In a cryopump's cold head, a crank and slotted yoke move two displacers up and down. This rod joins the yoke to the lower displacer and leaves the helium cylinder through a seal. Heights are from the yoke's top face.

- Yoke: a 7 mm H8 seat 4 mm deep, then an M6 × 1 thread down to 12.5 mm. A guide pin runs below the yoke, so the rod must stand in line with it.
- Fixed plastic bush, 10.0 mm bore: touches the rod between 11 and 66.5 mm during the stroke.
- PTFE seal for a 10 mm rod: wipes it from 38 to 60 mm. It is already in the bush when the rod is pushed down through both, thread first.
- Displacer plug: 10 mm blind bore from 69.3 to 81.3 mm, with a 4 mm cross pin at 75.3 mm.
- Motion: 20 mm stroke, 72 rpm, 8,000 hours, in dry helium without grease.
- Load: 157 N push, 21 N pull.
- 300 a year.

Wear decides this part. In 8,000 hours it makes 35 million double strokes of 40 mm, about 1,400 km, dry against bush and seal. Strength is no concern: at the cross hole 157 N / 38 mm² is 4 MPa. So the rod is turned from 31CrMoV9, nitrided for a hard skin, and then ground.

The shank is 9.95 mm, which leaves 0.05 mm in the bush. It is 80.3 mm long and ends 1 mm short of the bottom of the plug's bore, so the pin alone sets the displacer's height.

A thread has play and would let the rod lean. A 6.98 mm pilot, 3 mm long, therefore centres it in the yoke's seat, and the shoulder above squares it. Pilot and shank are ground in one holding, so they share an axis. Between pilot and thread a 2 mm relief, 4.6 mm across, lets the threading tool run out.

The cross hole is 4.1 mm, so the 4 mm pin slides through. Both ends have 0.8 mm chamfers to lead them in. At the shoulder, a sharp lower edge on the shank would cut the PTFE seal as the rod is pushed down through it. This edge therefore has a lead-in 1.5 mm long at 20° to the axis, with its corners rounded to 0.2 mm and polished. The shoulder's flat is then 8.6 mm across and still bears on a ring 0.8 mm wide around the yoke's seat.

The model, in CadQuery:

```python
"""Drive rod."""

from math import cos, radians
import cadquery as cq

PLAY = 0.05  # on diameter, in sockets, registers and guides
AXIS_Z = 72
STATION1_Z = 296
STROKE, END_GAP, PLATE_T = 20, 1, 8
DISPLACER1_L = 96
PLUG1_T = 12
SEAL1_W = 2.7
CROSS_PIN = 4
CAM_LAG = 55
LEAD = 90 - CAM_LAG
YOKE_TOP = 25
ROD_D = 10
ROD_EDGE = 0.8
ROD_PILOT = 7
ROD_PILOT_L = 3
STUD_D = 6
STUD_L = 11
THROW = STROKE / 2
PIN_UP = THROW * cos(radians(LEAD))
YOKE_Z = AXIS_Z + PIN_UP
LINK_Z = STATION1_Z - PLATE_T - END_GAP - THROW + PIN_UP  # the first displacer's cold end
DISPLACER1_Z = LINK_Z - DISPLACER1_L
PLUG1_Z = DISPLACER1_Z - SEAL1_W - PLUG1_T
ROD_EYE = PLUG1_Z + PLUG1_T / 2 - YOKE_Z - YOKE_TOP
ROD_L = ROD_EYE + 5
GROOVE_W = 2
LEAD_IN_D, LEAD_IN_L, LEAD_IN_R = 8.86, 1.5, 0.2  # 20 degrees to the axis, polished to spare the PTFE seal

# rod with its lead-in, then pilot, thread relief and stud below it
part = (
    cq.Workplane("XZ")
    .lineTo(LEAD_IN_D / 2, 0)
    .lineTo((ROD_D - PLAY) / 2, LEAD_IN_L)
    .lineTo((ROD_D - PLAY) / 2, ROD_L)
    .lineTo(0, ROD_L)
    .close()
    .revolve()
    .faces("%CONE").edges("%CIRCLE")
    .fillet(LEAD_IN_R)
    .faces("<Z").workplane()
    .circle((ROD_PILOT - 0.02) / 2)
    .extrude(ROD_PILOT_L)
    .faces("<Z").workplane()
    .circle((STUD_D - 1.4) / 2)
    .extrude(GROOVE_W)
    .faces("<Z").workplane()
    .circle(STUD_D / 2)
    .extrude(STUD_L - ROD_PILOT_L - GROOVE_W)
    .faces("<Z or >Z").edges()
    .chamfer(ROD_EDGE)
)

cross_hole = (
    cq.Workplane("YZ", origin=(0, 0, ROD_EYE))
    .circle((CROSS_PIN + 0.1) / 2)
    .extrude(ROD_D, both=True)
)

result = part.cut(cross_hole)
```
